On top of a quadcopter's leaning mast sits a satellite receiver, which must lie level. The piece between them is needed 1,000 times a year. The mast is a hollow teardrop, 18 × 10 mm with a 1 mm wall, leaning 22.5° toward the tail. Its blunt edge, of 5 mm radius, faces the nose, the edge behind has a radius of 2 mm, and the mast's axis runs through the middle of the 18 mm. Its square end stops 6 mm short, along its axis, of the plane on which the receiver's pad lies. From the point where the axis meets that plane, the receiver's centre is 13 mm toward the nose. The receiver is 67 mm across, weighs 49 g and has a flat underside; its lead leaves through a 4.4 mm gland where the mast's axis meets that plane, and runs down inside the mast. The pad is adhesive foam, 40 mm across. A hand may push the receiver with 20 N.

This is a tray and a socket in one moulding, in PA6-GF30, with the 22.5° between them built in so that nobody has to level the receiver.

The tray is 44 mm across, which leaves 2 mm round the 40 mm pad, and 2.5 mm thick (2.7 mm measured along the mast). Its centre lies 8 mm toward the nose, 5 mm short of the receiver's, so that the tray also spans the mast. The mast is glued into a socket 12 mm deep, with a wall of about 1.6 mm at the mouth. A passage about 8 mm wide runs on through the tray, so the gland and lead drop straight into the mast.

The mould opens along the mast. A rim square to the tray would catch on one side, so the rim leans with the mast and draws in toward the underside. The socket has 0.5° of draft and its outside 1°.

CAD program (CadQuery, mm):

```python
"""Stand head, drawn with the mast upright and the tray tilted: z runs up the mast's axis from the tray's top, and the nose is at -x."""

from math import cos, radians, sin, sqrt, tan
import cadquery as cq

DRAFT = 0.75
TUBE_WALL = 1
MAST_LEAN = 22.5
MAST_NOSE, MAST_CHORD, MAST_TAIL = 5, 18, 2
MAST_END = 110.5
STAND_H = 116.5
TRAY_X, TRAY_D, TRAY_T, HEAD_SOCKET = -8, 44, 2.7, 18
LEAN = radians(MAST_LEAN)
LEVEL = cq.Plane((0, 0, 0), (cos(LEAN), 0, sin(LEAN)), (-sin(LEAN), 0, cos(LEAN)))  # the tray's top, level once the mast leans


def teardrop(grow, nose, depth, tail):
    """A round nose about the origin, two flank arcs and a round tail toward -y."""
    drop = depth - nose - tail
    flank = (nose**2 + drop**2 - tail**2) / (2 * (nose - tail))
    nose, tail, lean = nose + grow, tail + grow, drop / (flank - tail)
    x, y = tail * sqrt(1 - lean**2), -drop - tail * lean
    return (
        cq.Workplane("XY")
        .moveTo(nose, 0)
        .threePointArc((0, nose), (-nose, 0))
        .tangentArcPoint((-x, y), relative=False)
        .threePointArc((0, -drop - tail), (x, y))
        .tangentArcPoint((nose, 0), relative=False)
        .close()
        .val()
    )


def mast_section(grow, z):
    place = cq.Location((MAST_NOSE - MAST_CHORD / 2, 0, z), (0, 0, 1), 90)
    return teardrop(grow, MAST_NOSE, MAST_CHORD, MAST_TAIL).moved(place)


def drafted(grow, start, end, angle=DRAFT):
    """The mast's outline carried from one height to another, narrowing by the draft."""
    narrow = grow - abs(end - start) * tan(radians(angle))
    return cq.Workplane(obj=cq.Solid.makeLoft([mast_section(grow, start), mast_section(narrow, end)], True))


def stand_head_room():
    return drafted(0.2 - TUBE_WALL, STAND_H - MAST_END, MAST_END - STAND_H)


# the tray; its rim leans with the mast
tray = (
    cq.Workplane(LEVEL)
    .center(TRAY_X, 0)
    .circle(TRAY_D / 2)
    .workplane(offset=-1)
    .circle(TRAY_D / 2 - 0.05)
    .workplane(offset=1 - TRAY_T)
    .circle(TRAY_D / 2 - 1.4)
    .loft(ruled=True)
)

above = cq.Workplane(LEVEL).rect(4 * TRAY_D, 4 * TRAY_D).extrude(3 * HEAD_SOCKET)
socket_top = MAST_END - STAND_H

result = (
    drafted(1.8, -HEAD_SOCKET, HEAD_SOCKET, angle=-1)
    .cut(above)
    .union(tray)
    .cut(drafted(0.05, socket_top, socket_top - HEAD_SOCKET, angle=-0.5))
    .cut(stand_head_room())
)
```
